An over-centre lever locks each folding arm of a spraying drone. This rod carries the pull from the lever to the hook. 120,000 are needed a year.

All positions run along the rod from the lever's cross shaft:
- The lever's shaft is 12 mm thick, with a plain 5.2 mm cross hole. The rod slides in it.
- The hook's shaft, 10 mm thick and tapped M5 right through, lies at -58.2 mm.
- On the far side of the lever's shaft sit a 2 mm washer, 18 mm of disc springs on a spacer of 5.2 mm bore, another 2 mm washer and an M5 lock nut, 6.2 mm high.
- The springs pull with 1.4 kN shut and 1.9 kN at dead centre.
- With the lever open, the rod must stop the springs from relaxing by more than 0.5 mm.
- The pull must be adjustable in place with a spanner. Wet, corrosive surroundings.

The rod needs a thread at each end, a grip for a spanner and a shoulder as a stop. Hexagon bar gives the grip for nothing, so it is 8 mm bar with both ends turned to 5 mm and threaded. Type 303 turns well and, passivated, stands the wet.

It runs from -64 to 36 mm. The M5 thread at the hook end is 18 mm long: it fills the 10 mm shaft and leaves travel for setting. The other thread starts at 24 mm and the rod ends 1.8 mm past the nut.

The hexagon ends at -6.5 mm, which is 0.5 mm from the lever's shaft. When the lever opens, this shoulder lands on the shaft and keeps the springs loaded.

At dead centre the thread's 14.2 mm2 carries 1,900 / 14.2 = 134 MPa.

CAD program (CadQuery, mm):

```python
"""Lock rod."""

import math
import cadquery as cq

HANDLE_SHAFT_D = 12
ROD_AF = 8
SPRING_RELEASE = 0.5

ROD_Z = (-64, 36)
ROD_HEX = (-44, -HANDLE_SHAFT_D / 2 - SPRING_RELEASE)

rod = (
    cq.Workplane("XY", origin=(0, 0, ROD_Z[0]))
    .circle(5 / 2)
    .extrude(ROD_Z[1] - ROD_Z[0])
    .edges("%CIRCLE")
    .chamfer(0.5)
)

hexagon = (
    cq.Workplane("XY", origin=(0, 0, ROD_HEX[0]))
    .polygon(6, ROD_AF / math.cos(math.pi / 6))
    .extrude(ROD_HEX[1] - ROD_HEX[0])
)

result = rod.union(hexagon)
```
